Please draw the folding blade for the rotors of a 0.2 kg quadcopter that turn anticlockwise, seen from above.

The blade swings freely on a post 3 mm across, 5.8 mm from the rotor's axis, in a gap 3.0 mm high between two plates 6.2 mm wide. It must never be clamped there. Two blades make a rotor, which should lift 0.49 N at about 6,300 rpm in hover and 0.88 N at 8,500 rpm. Disc area is worth having, because the battery is small. When the craft is folded, the blade lies beside the body, where a wall stands 73 mm from the post.

Blades strike furniture and fingers, so they should bend before they shatter and have no sharp edges. They are replaced as spares. Annual need: 800,000.

I use most of the room: 63.5 mm from post to tip, so the rotor sweeps 2 x (5.8 + 63.5) = 139 mm. The chord is widest, about 13 mm, near the root and tapers to 6.5 mm. The blade's angle falls from about 21° near the root to 11° at the tip, because the tip moves faster. Camber is 5% of the chord.

PA6, injection moulded, bends well before it breaks. The section is 1.3 mm thick near the root and 0.75 mm at the tip, with edges of about 0.55 mm and rounded tip corners. Left plain, these edges and the tip's end face would have square or even sharper corners, which a finger would meet at up to 62 m/s. So they are rounded to 0.2 mm, above and below, along both edges and round the tip.

The eye is 2.75 mm thick in the 3.0 mm gap and bored 3.25 mm, so it turns freely however tight the plates are. At full throttle a 0.6 g blade with its centre 32 mm out from the rotor's axis pulls 0.0006 x 0.032 x 890² = 15 N. Beside the bore there are 2.85 x 2.75 = 7.8 mm² of nylon, so the stress is about 2 MPa. The lift still has to be tested.

CAD program (CadQuery, mm):

```python
"""Blade A. About its pivot, pointing along +y. Hand 1 is blade A, which turns anticlockwise."""

import cadquery as cq

RUNNING = 0.25
HUB_WIDE, HUB_POST, HUB_POST_HIGH = 6.2, 3.0, 3.0
BLADE_ROOT = HUB_POST_HIGH - RUNNING
BLADE_TIP_R = 1.8
BLADE = [  # station, leading and trailing edge across and in height, thickness
    (2.0, -2.2, 2.2, -0.1, -0.5, 1.3), (7.5, -4.3, 4.1, 0.7, -2.1, 1.25), (14, -5.9, 6.2, 1.2, -3.5, 1.1), (22, -6.0, 5.8, 1.1, -3.2, 1.0),
    (32, -5.4, 5.1, 0.7, -2.7, 0.95), (43, -4.7, 4.4, 0.3, -2.3, 0.9), (54, -4.0, 3.7, -0.1, -1.9, 0.8), (64, -3.3, 3.1, -0.4, -1.6, 0.75)]
BLADE_SHARES = ((0, 0, 0), (0.2, 0.75, 0.85), (0.45, 1, 1), (0.75, 0.65, 0.55), (1, 0, 0))  # of chord, camber and thickness
BLADE_LENGTH, BLADE_CAMBER, BLADE_EDGE = 63.5, 0.05, 0.55
BLADE_ROUND = 0.2  # on the corners of both edges and of the tip, for fingers


def camber_line(station):
    """Five points across the blade, from the leading to the trailing edge, and the thickness at each."""
    s, lead, trail, high, low, thick = station
    return [
        (
            cq.Vector(lead + (trail - lead) * f, s, high + (low - high) * f + BLADE_CAMBER * (trail - lead) * rise),
            BLADE_EDGE + (thick - BLADE_EDGE) * full,
        )
        for f, rise, full in BLADE_SHARES
    ]


def rounded(edge):
    """Whether an edge of the blade gets the finger-friendly round."""
    y = edge.positionAt(0.5).y
    return y > BLADE[0][0] + 0.1 and (edge.Length() > 1 or y < BLADE_LENGTH - 0.1)


sections, r = [], HUB_WIDE / 2
parameters = [share[0] for share in BLADE_SHARES]
for station in BLADE:
    upper, lower = ([p + cq.Vector(0, 0, way * t / 2) for p, t in camber_line(station)] for way in (1, -1))
    sections.append(cq.Wire.assembleEdges([
        cq.Edge.makeSpline(upper, parameters=parameters),
        cq.Edge.makeLine(upper[-1], lower[-1]),
        cq.Edge.makeSpline(lower[::-1], parameters=parameters),
        cq.Edge.makeLine(lower[0], upper[0]),
    ]))

lead, trail = BLADE[-1][1:3]
tip = (
    cq.Workplane("XY", origin=(0, 0, -8))
    .polyline([(-20, 0), (20, 0), (trail + 0.1, BLADE_LENGTH), (lead - 0.1, BLADE_LENGTH)])
    .close()
    .extrude(16)
    .edges("|Z and >Y")
    .fillet(BLADE_TIP_R)
)
root = (
    cq.Workplane("XY", origin=(0, 0, -1.0))
    .polyline([(-r, 0), (r, 0), (r, 6.2), (-r, 6.2)])
    .close()
    .extrude(1.75)
    .edges("|Z and >Y")
    .fillet(r - 0.1)
)

blade = cq.Workplane(obj=cq.Solid.makeLoft(sections)).intersect(tip)
# all corners but those of the end within the root, and the two smooth seams in the tip's end face
blade = blade.edges().filter(rounded).fillet(BLADE_ROUND)

result = (
    blade
    .union(cq.Workplane("XY").cylinder(BLADE_ROOT, r - 0.05))
    .union(root)
    .cut(cq.Workplane("XY").cylinder(4, (HUB_POST + RUNNING) / 2))
)
```
